The last gear of a small camera tilt drive turns the camera's head through a slipping washer. Distances are in mm outward from the head's flat side.
- Pivot pin: ø3, on the head. The gear turns freely on it.
- Fixed ABS cheek: face at 1.75. It takes the gear's end thrust.
- Washer: silicone sponge, ø6.8 outside, ø3.1 inside, 1.5 thick when free, stuck to the gear. It must be squeezed to 1.0 against the head, where it pushes with 2.9 N and slips at 6 mN m.
- Driving gear: 42 teeth, module 0.4, 20°, profile shift −0.3, teeth from 0.45 to 1.65, axis 13.15 away. The output turns 1.75 times as fast.
- Slow, dry running, with no grease on the washer.
- Output: 200,000 a year.

The ratio asks for 42 / 1.75 = 24 teeth, and a shift of +0.3 balances the driver's −0.3. Only 1.75 mm lies between head and cheek, and the squeezed washer needs 1.0 mm of it. The gear therefore takes the washer into a dish 0.55 mm deep, which leaves a 0.75 mm floor.

The teeth are 1.2 mm wide. The middle is 1.3 mm thick, so only this smooth face rubs on the cheek and the teeth stay clear.

While the washer slips, the teeth also overcome the gear's rub on the cheek: 2.9 N × 0.3 (dry friction) × about 3 mm = 2.6 mN m. A tooth then carries (6 + 2.6) mN m / 4.8 mm = 1.8 N. With a form factor of 0.3 that is 1.8 / (1.2 × 0.4 × 0.3), about 12.5 MPa, easy for PA6, which also slides dry on ABS. The bore is 3.1 mm for free running. Injection moulding makes teeth and dish together, and the gate's stub lies sunk in a 0.25 mm pit in the rubbing face.

The model, in CadQuery:

```python
"""Output wheel. Free on the head's pivot pin: the clutch washer in its dish turns the head, and slips at a stop or under a knock.

z = 0 is the face toward the head, 0.45 mm out from the head's flat side; z points outward, to the cheek.
HEAD_HALF, GEAR_X and LEFT_BEARING_X are measured from the middle of the head.
"""

import math
import cadquery as cq

HEAD_HALF = 8.8
LEFT_BEARING_X = 10.55
MODULE, SHIFT, BACKLASH = 0.4, 0.3, 0.05
OUTPUT_TEETH = 24
GEAR_X = 9.25
GEAR_W = 1.2
OUTPUT_BORE = 3.1
GATE_PIT_D = 1
GATE_PIT_H = 0.25
OUTPUT_GATE_R = 3.7
CLUTCH_OD = 6.8
CLUTCH_GAP = 1


def polar(r, angle):
    return r * math.cos(math.radians(angle)), r * math.sin(math.radians(angle))


def tan(angle):
    return math.tan(math.radians(angle))


def peg(at, d, root, end, draft):
    """A boss or hole of diameter d at its free end, growing by the draft toward its root."""
    height = abs(end - root)
    return cq.Solid.makeCone(d / 2 + height * tan(draft), d / 2, height, cq.Vector(*at, root), cq.Vector(0, 0, end - root))


def gear_outline(teeth, shift):
    """An involute wheel at 20 degrees, with a tooth on +x."""
    pitch = MODULE * teeth / 2
    base, tip, root = pitch * math.cos(math.radians(20)), pitch + MODULE * (1 + shift), pitch - MODULE * (1.25 - shift)
    involute = lambda r: math.degrees(math.tan(a := math.acos(min(base / r, 1))) - a)
    half = lambda r: math.degrees((MODULE * (math.pi / 2 + 2 * shift * tan(20)) - BACKLASH) / (2 * pitch)) + involute(pitch) - involute(r)
    start = max(base, root + 0.03)
    radii = (start, (start + tip) / 2, tip - 0.03)
    outline = cq.Workplane("XY").moveTo(*polar(root, -half(start)))
    for k in range(teeth):
        up, down = [[polar(r, 360 * k / teeth + s * half(r)) for r in radii] for s in (-1, 1)]
        outline = (
            outline.lineTo(*up[0])
            .threePointArc(up[1], up[2])
            .lineTo(*down[2])
            .threePointArc(down[1], down[0])
            .lineTo(*polar(root, 360 * k / teeth + half(start)))
        )
        if k < teeth - 1:
            outline = outline.lineTo(*polar(root, 360 * (k + 1) / teeth - half(start)))
    return outline.close()


face, dish = LEFT_BEARING_X - GEAR_X, HEAD_HALF + CLUTCH_GAP - GEAR_X
bearing = cq.Workplane("XY").circle(MODULE * (OUTPUT_TEETH / 2 - 1.1)).extrude(face)  # runs on the left cheek

result = (
    gear_outline(OUTPUT_TEETH, SHIFT)
    .extrude(GEAR_W)
    .union(bearing)
    .faces(">Z")
    .workplane(origin=(0, 0, face))
    .hole(OUTPUT_BORE)
    .cut(cq.Workplane(obj=peg((0, 0), CLUTCH_OD + 0.1, -0.1, dish, 10)))
    .cut(cq.Workplane(obj=peg((OUTPUT_GATE_R, 0), GATE_PIT_D, face + 0.1, face - GATE_PIT_H, 10)))
)
```
